A qualified person with a screwdriver turns this screw in the front of a switch cover to swing an interlock hook aside by 25 degrees and open the cover while the power is on. It runs in a collar with a 6 mm bore, which reaches from 1.2 mm in front of the cover's outer face to 3.1 mm behind it. The hook is a 3 mm plate with a 4.2 mm square hole, its front face 3.2 mm behind the same datum, and a spring turns it back with about 0.3 N·m. When somebody pulls the locked cover, the screw must also keep the hook from being drawn inwards. Fingers alone should not be able to work it. The cover is for indoor use, with 2,000 screws needed a year.

Turning the hook, holding it and refusing bare fingers all fall to one small headed pin. I cold-head it from C10C wire, which is soft enough to form the square tail and to be peened over the hook at assembly. The slot is cut afterwards, and the screw is zinc plated.

The 5.9 mm stem turns in the 6 mm bore. It is 4.45 mm long against the collar's 4.3 mm, so it stays free when the tail is peened tight.

A 4 mm square drives the hook. Its diagonal of 5.7 mm lies within the stem, whose end forms the shoulder the hook seats on. The return spring twists the square with 300 N·mm / (0.208 × 4³) = 23 MPa. Behind the hook the tail is spread to 7 mm, wider than the square hole's corners.

The head is 9 mm across and bears on the collar when the cover is pulled. Its edge is rounded by 2 mm, which leaves 1 mm of straight flank to grip. The slot is 1.5 mm wide and deep.

The model, in CadQuery:

```python
"""Override screw."""

import cadquery as cq

T = 1.5
PLATE = 3
COLLAR_H = 1.2
STEM = 6
SQUARE = 4
HEAD_D = 9
HEAD_H = 3
HEAD_R = 2
SLOT_W = 1.5
SLOT_DEPTH = 1.5
LEVER_Z = 3.2
HOOK_SEAT, OVERRIDE_PEEN = PLATE / 2 - T - LEVER_Z, (7, 1.5)

result = (
    cq.Workplane("XY", origin=(0, 0, HOOK_SEAT))
    .circle((STEM - 0.1) / 2)
    .extrude(COLLAR_H + 0.05 - HOOK_SEAT)
    .faces(">Z")
    .workplane()
    .circle(HEAD_D / 2)
    .extrude(HEAD_H)
    .faces(">Z")
    .edges()
    .fillet(HEAD_R)
    .faces(">Z")
    .workplane()
    .rect(2 * HEAD_D, SLOT_W)
    .cutBlind(-SLOT_DEPTH)
    .faces("<Z")
    .workplane()
    .rect(SQUARE, SQUARE)  # the square turns the hook
    .extrude(PLATE)
    .faces("<Z")
    .workplane()
    .circle(OVERRIDE_PEEN[0] / 2)
    .extrude(OVERRIDE_PEEN[1])
)
```
